- Closes the gap around a robot arm's turning joint and gives its O-ring a surface to run on.
- Datum: the fixed housing's front face. The next link's face turns 4 mm in front of it.
- The housing has a 110 mm seat, 3 mm deep.
- A 107 mm flange turns inside the ring. Its groove has a 104 mm floor and holds a 2 mm O-ring, from 2 mm in front of the datum to 0.65 mm behind it.
- The gear and motor, also 107 mm across, must come out through the ring for service.
- The joint turns at up to 30 rpm, outdoors, in salt spray and mud.
- The ring is in plain sight and should mark where the arm turns.
- Make 60 a year.

The bore is the size that matters. At 107.2 mm it lets the 107 mm gear and motor pass, and it leaves 1.6 mm above the groove's floor. The 2 mm O-ring is thus squeezed by a fifth.

Behind the datum, a 109.94 mm spigot, 2.8 mm long, is bonded into the housing's seat. It ends 0.2 mm short of the seat's floor, so the front band rests on the housing's face. The bore runs through both parts, so the O-ring never crosses a joint.

The visible band is 118 mm across and 3.7 mm wide. It leaves 0.3 mm to the turning link, which is too narrow for coarse grit and still free of contact.

The ring is turned from aluminium 6061-T6. Blue anodising protects it from salt and makes the joint easy to see.

CAD program (CadQuery, mm):

```python
"""Large joint ring."""

import cadquery as cq

LEAD_IN = 0.5
GLUE = 0.06
GEAR = 107
BAND = 118
JOINT_GAP = 4
RING_SEAT = 3
RING_DEPTH = 3
RING_PLAY = 0.2

bore = GEAR + RING_PLAY
spigot = GEAR + RING_SEAT - GLUE

band = (
    cq.Workplane("XY")
    .circle(BAND / 2)
    .circle(bore / 2)
    .extrude(0.3 - JOINT_GAP)
    .union(
        cq.Workplane("XY")
        .circle(spigot / 2)
        .circle(bore / 2)
        .extrude(RING_DEPTH - 0.2)
    )
)

# a lead-in chamfer on each square edge, leaving the inside corner at the spigot's foot
band = (
    band.edges("%CIRCLE")
    .filter(lambda e: abs(e.Center().z) > 0.1 or e.radius() > spigot / 2 + 0.1)
    .chamfer(LEAD_IN)
)

result = band
```
